The mower's outer shell floats on coil springs, and this piece joins a rear spring to the shell. Take the spring's upper end as datum, on its axis.

- Spring: 28 mm outside, 2.4 mm wire, closed end coil. It must stay on when pulled.
- Shell: two screw bosses, 33 mm to each side of the axis, end 48 mm above the datum; 3.9 mm screws.
- A post from the chassis, under 7 mm thick here, comes up through the spring. It carries a 22 mm washer whose underside is 5.5 mm above the datum. The shell must be able to rise 3 mm before your piece meets that washer, and to shift 5 mm any way.

Worst load: the 7.4 kg mower snatched up by one corner, 145 N. Wet and dirty surroundings. We need 40,000 a year.

The piece is a tube, because the washer needs room to wander inside it. With 11 mm radius and 5 mm of shift it sweeps 16 mm. The bore is 17.5 mm in radius at its narrow end.

The floor is 2.5 mm thick, so its upper face lies exactly 3 mm under the washer. Its 19.5 mm hole passes the post with its shift, yet is too small for the washer.

Below the floor a hollow spigot, 0.08 mm larger than the spring's bore, grips the end coil. Four barbs hold the coil on, and slots beside them let the mould form them without slides.

At the top a flange carries two ears. With 73 N on each, a bare ear 11 × 2.5 mm would see about 70 MPa, so two ribs under each deepen it to 7 mm. Glass-filled PA6, injection moulded, keeps the screws tight.

The part in CadQuery (millimetres):

```python
"""Rear mount post."""

import math
import cadquery as cq

WALL = 2.5  # of all mouldings but the shell
RIB_DRAFT = 0.6  # on ribs, bosses and bores
SHUT_OFF = 3  # on edges along which the halves of a mould shut on each other
CLEAR = 4.4
REAR_CAP_H = 48
SPRING_D = 28
SPRING_WIRE = 2.4
SPIGOT_H, SPIGOT_GRIP = 5, 0.08  # and how much it opens the spring's end coil
SPIGOT_BARB, SPIGOT_BARB_Z = 0.6, 3.1  # the spring's closed end coil is wound on behind four of them
SPIGOT_BORE = 19.5  # the post from the chassis can move 6.5 each way in it
SPIGOT_SLOTS = (5, 3.5)  # x and width of the slots behind the barbs
CAP_R, CAP_FLANGE_R = 20.5, 22
CAP_EAR = 33
CAP_EAR_R = 5.5


def slope(degrees):
    return math.tan(math.radians(degrees))


def spun(profile):
    """A half section (r, z), revolved about z."""
    return cq.Workplane("XZ").polyline(profile).close().revolve(360, (0, 0, 0), (0, 1, 0))


def pin(d, z0, z1, draft=RIB_DRAFT):
    """A round boss or bore that has its diameter at z0 and narrows toward z1."""
    return spun([(0, z0), (d / 2, z0), (d / 2 - abs(z1 - z0) * slope(draft), z1), (0, z1)])


SPIGOT_R = (SPRING_D + SPIGOT_GRIP) / 2 - SPRING_WIRE


def spigot_slots(depth, reach=SPIGOT_R + 1.4):
    """Four slots beside a spigot, which narrow from the back of its seat: they drain the seat, and let the mould form the barbs."""
    (x, wide), flare = SPIGOT_SLOTS, (WALL + SPIGOT_BARB_Z) * slope(SHUT_OFF)
    end = reach + flare
    return (
        cq.Workplane("XY", origin=(0, 0, WALL))
        .rarray(2 * x, x + end, 2, 2)
        .rect(wide + 2 * flare, end - x)
        .extrude(-depth, taper=SHUT_OFF)
    )


def spigot():
    """The hollow stud under z = 0 that a mount spring grips, with the barbs that hold its end coil."""
    r, z, lead, bore = SPIGOT_R, SPIGOT_BARB_Z, SPIGOT_H - 0.4, SPIGOT_BORE / 2
    ring = spun([
        (r - 1, 0.2 - z), (r, 0.2 - z), (r + SPIGOT_BARB, -z),
        (r + SPIGOT_BARB - 0.05, -z - 0.5), (r, -lead), (r - 1, -lead),
    ])
    stud = spun([(bore, 1), (r, 1), (r, -lead), (r - 0.4, -SPIGOT_H), (bore + 0.1, -SPIGOT_H)])
    return stud.union(ring.intersect(spigot_slots(WALL + SPIGOT_H)))


height = REAR_CAP_H

top = cq.Workplane("XY", origin=(0, 0, height))
flange = (
    top.circle(CAP_FLANGE_R).extrude(-WALL)
    .union(top.slot2D(2 * (CAP_EAR + CAP_EAR_R), 2 * CAP_EAR_R).extrude(-WALL))
)

rib_start, rib_end = CAP_R - 2, CAP_EAR - 4
ribs = (
    cq.Workplane("XY", origin=(0, 0, height - 1))
    .rarray(rib_start + rib_end, 2 * 4.6, 2, 2)
    .rect(rib_end - rib_start, 1.6)
    .extrude(-6, taper=RIB_DRAFT)
)

core = cq.Workplane("XY").circle(SPIGOT_R - 0.1).extrude(WALL)
ear_holes = top.pushPoints([(CAP_EAR, 0), (-CAP_EAR, 0)]).circle(CLEAR / 2).extrude(-WALL)

result = (
    pin(2 * CAP_R, height, 0)
    .union(flange)
    .union(ribs)
    .union(spigot())
    .cut(pin(2 * (CAP_R - WALL), height, WALL))
    .cut(pin(SPIGOT_BORE, 0, WALL, draft=-RIB_DRAFT))
    .cut(spigot_slots(WALL).cut(core))
    .cut(ear_holes)
)
```
